This piece holds the pin of one wheel on the frame of a generator.

- Datum: the centre of a horizontal frame tube, 28 mm across, that runs lengthwise.
- The wheel's pin is 15.8 mm thick. It lies crosswise, with its axis 23 mm above the datum.
- Outboard, a washer on the pin begins 17 mm from the datum, and the tyre's middle is at 57 mm.
- Inboard, a hairpin clip of 2.5 mm wire crosses the pin, centred 19 mm from the datum.
- A cross member meets the tube's inboard side here. Its top is 2 mm above the datum.
- Load: 1.5 kN upward at the tyre's middle, when the wheel hits a kerb.
- Wet, muddy use.
- Two in each set, 100,000 a year.

The wheel overhangs, so the pin needs two supports set apart. A U of 3 mm mild steel S235 straddles the tube: its 28 mm inside fits the tube, and its outer faces are 34 mm apart, where washer and clip expect them.

The outer cheek carries most. With the cheeks' middles 31 mm apart and the wheel 41.7 mm beyond, it takes 1.5 × (41.7 + 31) / 31 = 3.5 kN. On the 15.8 mm pin in 3 mm sheet that is a bearing pressure of 74 MPa.

The pin clears the tube's top by 1 mm, which keeps the bracket low. The cheeks end 2 mm above the tube's centre, the inner one on the cross member's top, and are welded along the tube. The web that joins them passes 19 mm above the pin's axis. The bracket is 44 mm long.

At this volume a progressive die pierces, bends and cuts it off in one pass. It is powder coated with the frame. The coat is 0.06 to 0.1 mm thick and takes 0.12 to 0.2 mm off each hole's diameter, so 16 mm holes would leave the 15.8 mm pin 0.08 mm of play at most, too little for holes in two bent cheeks. The holes are therefore 16.4 mm, which leaves at least 0.4 mm.

The model, in OpenSCAD:

```openscad
// Axle bracket.
//
// The origin is on the pin's axis, 23 mm above the tube's centre; x runs along the tube and z up.
// MEMBER_TOP and WHEEL_R are the heights of the cross member's top and of the pin's axis above the floor.

$fn = 96;
eps = 0.01;

TUBE_D = 28;
MEMBER_TOP = 104;
WHEEL_R = 125;
AXLE_HOLE_D = 16.4; // before powder coating, which takes up to 0.2 off it; the pin is 15.8
BRACKET_T = 3;
AXLE_BRACKET_H = 19;

// The section of a block along x with its two upper edges rounded.
module block(width, top, bottom, r) {
    hull() {
        translate([-width / 2, bottom])
            square([width, top - r - bottom]);
        for (side = [-1, 1])
            translate([side * (width / 2 - r), top - r])
                circle(r);
    }
}

module clevis(inside, top, bottom, t, r) {
    rotate([90, 0, 90])
        linear_extrude(44, center = true)
            difference() {
                block(inside + 2 * t, top + t, bottom, r + t);
                block(inside, top, bottom - eps, r);
            }
}

module axle_hole() {
    rotate([90, 0, 0])
        cylinder(d = AXLE_HOLE_D, h = 2 * TUBE_D, center = true);
}

difference() {
    clevis(TUBE_D, AXLE_BRACKET_H, MEMBER_TOP - WHEEL_R, BRACKET_T, BRACKET_T);
    axle_hole();
}
```
